This is the face of a toy battle quadcopter: a cover with two lit eyes, taken off by hand. Work from the rotors' centre, floor z = 0, nose −y, in mm.

The body has a shallow recess for it, with a round front of radius 12.5 about y −10.1, narrowing to ±6.8 at y 14. The seat climbs from z 19 at y −19 to 22.7 at y −2 and 24 at y 11. The body's front is open between x ±8.85, from z 14.7 up and back to y −14, and the cover must close it. In the nose is a slot 2 wide, its floor at z 10.3, with a bar behind it: front face y −21.4, underside z 11.7. Two openings in the deck have outer walls at x ±6.65, rear walls at y 5.1 and lower edges at z 17.9.

Inside, an antenna reaches z 25.3 within x ±2.7, y −7.6 to 4.5. A joined pair of lenses must be fixed inside for good; its tab has a 1.5 slot at y −15.6, underside z 22.8. The lenses face forward and up at 45 degrees. Expect crashes and frequent removal. 50,000 a year.

Frequent removal rules out screws, so the cover hinges on at the nose and clicks at the deck. A tongue 0.9 mm thick carries a toe that reaches 0.6 mm under the bar. It goes in with the cover tilted and never has to bend.

Two hooks 0.9 mm thick drop through the deck. Their 0.35 mm barbs slope both ways, so a lift at the tail frees them; the strain is about 1%. The front edge of each hook leans 14 degrees for the swing.

I mould it in ABS with a 1 mm wall. The eye openings run square to a brow tilted at 45 degrees, 0.1 mm larger than the lenses all round. Two slides free the barbs and a lifter frees the toe.

A 1.4 mm stud passes the lens's slot and is heat staked to a 2.6 mm head, which needs no further part. The creased roof stays above the antenna and runs back into a fin, which is the grip for taking it off.

The model, in CadQuery:

```python
"""Canopy. It goes on toe first and swings down until its hooks click, at 1% strain. Their barbs slope both ways, so that lifting the fin frees them."""

import math
import cadquery as cq

SPLIT = 14.7  # the face's lower edge, where the tongue begins
WALL = 1
PLAY = 0.1  # of a moulded fit
RIM = [(-32, 14.4), (-26, 16.5), (-19, 19), (-14, 20.5), (-9, 21.6), (-2, 22.7), (4, 23.4), (11, 24), (20, 24.3), (34, 24.3)]  # y, z of the canopy's seat
FACE_R, FACE_Y, FACE_HALF, FACE_BACK, BROW_R = 12.4, -10.1, 8.8, -14, 2.2
CREST = [(-26, 21), (-21.5, 23.4), (-17, 25), (-10, 26.8), (-5, 27.5), (0, 27.8), (8, 27.7), (16, 27.6), (28, 27.7)]
FLANK = [(-6, 12.2, 1.9, 0.13), (-2, 11.8, 1.6, 0.15), (2, 11, 1.3, 0.19), (6, 9.8, 1, 0.24), (10, 8.3, 0.9, 0.3), (14, 6.7, 0.8, 0.34),
         (18, 5.1, 0.7, 0.34), (22, 3.4, 0.6, 0.3), (25.2, 2.1, 0.5, 0.25)]
ROOF_CAMBER, CANOPY_LEAN = 0.008, 0.04
TAIL_CUT = [(22, 24.2), (25.4, 26.4)]  # the fin's underside: y, z
EYE = [(3.2, 0.3, 0.8), (3.4, 2.2, 0.4), (11.3, 7.1, 0.1), (8.4, 1.9, 9), (5.5, -0.9, 1.8)]  # x, up the brow, corner radius
BROW = cq.Plane((0, 0, 0), (1, 0, 0), (0, -1, 1))  # the eyes look along its normal
EYE_DEPTH = 23
STAKE_Y, STAKE_D, STAKE_Z, STAKE_HEAD = -15.6, 1.4, 22.8, (2.6, 0.4)
NOSE_Y = FACE_Y - FACE_R
TONGUE_W, TONGUE_T, TONGUE_Z = 1.1, 0.9, 10.8
CATCH_Z = 11.7
TOE = 0.6
CLIP_AT, CLIP_W, CLIP_T, CLIP_Z, BARB = (6.6, 5), 2, 0.9, 17.9, 0.35  # two hooks through the deck: their outer face, rear edge and catch
CLIP_TIP = 1.2
CLIP_LEAN = 14


def on_curve(table, at):
    """The value at a place on a smooth curve through a table of (place, value)."""
    last = len(table) - 1
    k = min(max(sum(place <= at for place, _ in table) - 1, 0), last - 1)

    def slope(i):
        (a, p), (b, q) = table[max(i - 1, 0)], table[min(i + 1, last)]
        return (q - p) / (b - a)

    (a, p), (b, q) = table[k], table[k + 1]
    t, h = (at - a) / (b - a), b - a
    return (1 + 2 * t) * (1 - t) ** 2 * p + t * (1 - t) ** 2 * h * slope(k) + t * t * (3 - 2 * t) * q + t * t * (t - 1) * h * slope(k + 1)


def block(x, y, z):
    """A box between two values on each axis."""
    (x0, x1), (y0, y1), (z0, z1) = x, y, z
    return cq.Workplane("XY").box(x1 - x0, y1 - y0, z1 - z0, centered=False).translate((x0, y0, z0))


def mask(inset=0.0):
    """The canopy's outer body: a round face, a creased roof and a fin. With an inset, the room inside."""
    cuts = []
    for angle in range(-90, 1, 10):
        way = cq.Vector(math.cos(math.radians(angle)), math.sin(math.radians(angle)), 0)
        cuts.append((cq.Vector(-2, FACE_Y, 0), way, 2 * way.x + math.sqrt(FACE_R**2 - 4 * way.y**2) - inset, SPLIT + 7 * way.x**4, BROW_R, FLANK[0][3]))
    for before, (y, half, r, fall), after in zip(FLANK[:1] + FLANK, FLANK, FLANK[1:] + FLANK[-1:]):
        slant = math.hypot(1, (after[1] - before[1]) / (after[0] - before[0]))
        cuts.append((cq.Vector(-2, y - inset * (y == after[0]), 0), cq.Vector(1, 0, 0), half + 2 - inset * slant, on_curve(RIM, y), r, fall))

    def section(start, way, reach, height, r, fall):
        def roof(s):
            p = start + way * s
            return cq.Vector(p.x, p.y, on_curve(CREST, p.y) - fall * p.x - ROOF_CAMBER * p.x**2 - 1.05 * inset)

        def flank(z):
            return start + way * (reach - CANOPY_LEAN * (z - height)) + cq.Vector(0, 0, z)

        corner, cut = reach - CANOPY_LEAN * (roof(reach).z - height), max(r - 0.8 * inset, 0.25)
        a, b, foot = roof(corner - cut), flank(roof(corner).z - cut), flank(SPLIT - 2 - inset)
        heel = start + way + cq.Vector(0, 0, foot.z)
        top = cq.Edge.makeSpline([roof(1 + (corner - cut - 1) * k / 4) for k in range(5)], parameters=list(range(5)))
        return cq.Wire.assembleEdges([
            top,
            cq.Edge.makeBezier([a, flank(roof(corner).z), b]),
            cq.Edge.makeLine(b, foot),
            cq.Edge.makeLine(foot, heel),
            cq.Edge.makeLine(heel, roof(1)),
        ])

    loft = cq.Solid.makeLoft([section(*cut) for cut in cuts])
    return cq.Workplane(obj=loft).intersect(block((0, 30), (-40, 40), (0, 40))).mirror("YZ", union=True)


def above_seat(half):
    """All that lies above the curved seat of the canopy."""
    front, rear = RIM[0][0], RIM[-1][0]
    return (
        cq.Workplane("YZ")
        .spline([(y, on_curve(RIM, y)) for y in range(front, rear + 1, 3)])
        .lineTo(rear, 40)
        .lineTo(front, 40)
        .close()
        .extrude(half, both=True)
    )


CATCH_Y = NOSE_Y + TONGUE_T + 2 * PLAY  # front of the bar that the tongue's toe hooks under
CLIP_SILL = on_curve(RIM, CLIP_AT[1] - CLIP_W) - 0.45  # where the hooks thicken


def clip_front(z):
    """The y of a hook's front edge at a height."""
    return CLIP_AT[1] - CLIP_W - (z - CLIP_Z + CLIP_TIP) * math.tan(math.radians(CLIP_LEAN))


def eyes(grow):
    """The prisms of both eyes, square to the brow."""
    outline = cq.Wire.makePolygon([cq.Vector(x, v, 0) for x, v, _ in EYE[::-1]], close=True)
    for x, v, r in EYE:
        corner = min(outline.Vertices(), key=lambda p: math.hypot(p.X - x, p.Y - v))
        outline = outline.fillet2D(r, [corner])
    prism = cq.Solid.extrudeLinear(outline.offset2D(grow)[0], [], cq.Vector(0, 0, 12))
    place = cq.Location(BROW) * cq.Location(cq.Vector(0, 0, EYE_DEPTH))
    return cq.Workplane(obj=prism.moved(place)).mirror("YZ", union=True)


def under_canopy():
    """What is cut from the canopy's body below its rim, its face and its fin."""
    tail = (
        cq.Workplane("YZ")
        .polyline([(TAIL_CUT[0][0], 20), (TAIL_CUT[1][0], 20), *TAIL_CUT[::-1]])
        .close()
        .extrude(6, both=True)
    )
    return (
        block((-24, 24), (-31, 33), (0, 30))
        .cut(above_seat(half=25))
        .cut(block((-FACE_HALF, FACE_HALF), (-32, FACE_BACK - 2), (SPLIT, 30)))
        .union(tail)
    )


head_d, head_t = STAKE_HEAD
front, back, toe = NOSE_Y + PLAY, CATCH_Y - PLAY, CATCH_Y + TOE
(x, y), sill, tip = CLIP_AT, CLIP_SILL, CLIP_Z - CLIP_TIP

clip_side = (
    cq.Workplane("YZ")
    .polyline([(clip_front(tip), tip), (y - 0.15, tip), (y, 30), (clip_front(30), 30)])
    .close()
    .extrude(x + BARB, both=True)
)
clips = (
    cq.Workplane("XZ", origin=(0, y, 0))
    .polyline([(x - CLIP_T, 30), (x - CLIP_T, tip), (x - 0.2, tip), (x + BARB, CLIP_Z - 0.45), (x + BARB, CLIP_Z - 0.3), (x, CLIP_Z), (x, sill),
               (x + BARB, sill), (x + BARB, 30)])
    .close()
    .extrude(y - clip_front(30))
    .mirror("YZ", union=True)
    .intersect(clip_side)
)

canopy = mask().cut(mask(WALL)).cut(under_canopy()).cut(eyes(PLAY))

# Tongue
tongue = (
    cq.Workplane("YZ")
    .polyline([(front, SPLIT), (front + 0.1, TONGUE_Z), (toe - 0.3, TONGUE_Z), (toe, TONGUE_Z + 0.3), (toe, CATCH_Z - 0.25), (back, CATCH_Z - PLAY / 2), (back, SPLIT)])
    .close()
    .extrude(TONGUE_W / 2, both=True)
)
canopy = canopy.union(tongue)

# Hooks for the deck, and the stud for the lens
stud = cq.Workplane("XY", origin=(0, STAKE_Y, STAKE_Z))
canopy = (
    canopy.union(clips.intersect(mask(WALL / 2)))
    .union(stud.circle(STAKE_D / 2).extrude(on_curve(CREST, STAKE_Y) - 0.6 - STAKE_Z))
    .union(cq.Workplane("XY", origin=(0, STAKE_Y, STAKE_Z)).circle(head_d / 2).extrude(-head_t))
)

result = canopy
```
